- Closes the open side of a cast cable duct at a robot's elbow, so that the harness can be laid in and reached later.
- Datum: the elbow axis, x along the forearm, z up; heights count outward from the duct's flat joint.
- Joint outline: a half circle of 57 mm radius round the axis, then corners at (234, 178), (234, 244), (186, 244) and (112, 213), rounded by 14, 14, 40 and 60 mm.
- M6 threads in the duct, 14 mm deep, at (12, 83), (81, 22), (109, 192) and (178, 131).
- The loom rises 14 mm above the joint and must not be pinched.
- Coolant mist, knocks from workpieces; machine doors pass close, so nothing may stick out to catch.
- 400 a year.

The lid is a shallow dish that follows the duct's outline. It is cast in aluminium A356 in green sand, with 2° of draft so that it leaves the mould without a core. At 400 a year a pattern serves, and the thick wall takes knocks.

It is 30 mm high with a 5 mm roof, which leaves 25 mm inside for a loom that rises 14. The sides are about 6 mm thick and meet the duct's rim on one faced joint, closed with liquid gasket.

The screws stand close to the edge. Each has a pillar inside the lid and a pocket, 26 mm wide at its floor, outside. The floor is 8 mm above the joint, so an M6 × 20 screw gets 12 mm of thread and its head stays far below the roof. Nothing is left to catch a door.

The outer rim is rounded by 9 mm, and the tip is bevelled.

The model, in CadQuery:

```python
"""Duct lid. Its joint lies at y = -310, and it rises from there toward -y."""

import math
import cadquery as cq

CLEAR = 6.6                     # M6, ISO 273 medium


def polar(r, angle, centre=(0, 0)):
    return centre[0] + r * math.cos(math.radians(angle)), centre[1] + r * math.sin(math.radians(angle))


def inset(corners, by):
    """The same outline, moved inward all round."""
    moved = []
    for before, here, after in zip(corners[-1:] + corners[:-1], corners, corners[1:] + corners[:1]):
        a, b = ((cq.Vector(*q[:2]) - cq.Vector(*p[:2])).normalized() for p, q in ((before, here), (here, after)))
        shift = cq.Vector(-a.y - b.y, a.x + b.x) * (by / (1 + a.dot(b)))
        moved.append((here[0] + shift.x, here[1] + shift.y, here[2] - by))
    return moved


def round_end(r, heading, centre=(0, 0)):
    """Two corners that close an outline with a half circle, running anticlockwise."""
    return [(*polar(r * math.sqrt(2), heading + turn, centre), r) for turn in (-45, 45)]


COVER_WALL = 5
UPPER_R, UPPER_SLOPE, UPPER_Y = 57, 48.5, (-340, -310)    # face of the lid, its joint
UPPER_DUCT = [*round_end(UPPER_R, 180 + UPPER_SLOPE), (234, 178, 14), (234, 244, 14), (186, 244, 40), (112, 213, 60)]
LID_SCREWS = [polar(side, UPPER_SLOPE + 90, polar(along, UPPER_SLOPE)) for along in (70, 216) for side in (-46, 46)]


def outline(level, corners):
    """A closed wire across y through corners (x, z, radius)."""
    spots = [cq.Vector(x, z) for x, z, _ in corners]
    path = cq.Workplane("XZ", origin=(0, level, 0))
    for k, here in enumerate(spots):
        radius = corners[k][2]
        back = (spots[k - 1] - here).normalized()
        on = (spots[(k + 1) % len(spots)] - here).normalized()
        half = back.getAngle(on) / 2
        run = radius / math.tan(half)
        start, end = here + back * run, here + on * run
        crown = here + (back + on).normalized() * (radius / math.sin(half) - radius)
        path = path.lineTo(start.x, start.y) if k else path.moveTo(start.x, start.y)
        path = path.threePointArc((crown.x, crown.y), (end.x, end.y))
    return path.close().val()


def pad(start, end, corners, edge, draft):
    """An outline drawn along y from start to end. It narrows by draft, and is rounded by edge at the end."""
    narrowed = inset(corners, abs(end - start) * math.tan(math.radians(draft)))
    solid = cq.Solid.makeLoft([outline(start, corners), outline(end, narrowed)], True)
    return cq.Workplane(obj=solid).faces("<Y").edges().fillet(edge)


def spun(corners):
    """A profile of corners (radius, level), revolved about the y axis."""
    return cq.Workplane("XY").polyline(corners).close().revolve(360, (0, 0, 0), (0, 1, 0))


def bevel(face):
    """The wedge that slopes the face across its tip."""
    return (
        cq.Workplane("XY")
        .polyline([(290, face - 8), (350, face - 8), (350, face + 16)])
        .close()
        .extrude(100, both=True)
        .rotate((0, 0, 0), (0, 1, 0), -UPPER_SLOPE)
    )


face, joint = UPPER_Y

boss = spun([(0, joint + 5), (18, joint + 5), (21, face), (0, face)])
pocket = (
    spun([(0, joint - 8), (13, joint - 8), (15, face + 1), (18, face - 1), (0, face - 1)])
    .faces(">Y").edges().fillet(3)
)

room = pad(joint + 4, face + COVER_WALL, inset(UPPER_DUCT, 6), edge=4, draft=2)
skin = pad(joint, face, UPPER_DUCT, edge=9, draft=2)
for x, z in LID_SCREWS:
    room = room.cut(boss.translate((x, 0, z)))
    skin = skin.cut(pocket.translate((x, 0, z)))
room = room.cut(bevel(face + COVER_WALL + 1))
skin = skin.cut(bevel(face))

result = (
    skin.cut(room)
    .copyWorkplane(cq.Workplane("XZ", origin=(0, face, 0)))
    .pushPoints(LID_SCREWS)
    .hole(CLEAR)
)
```
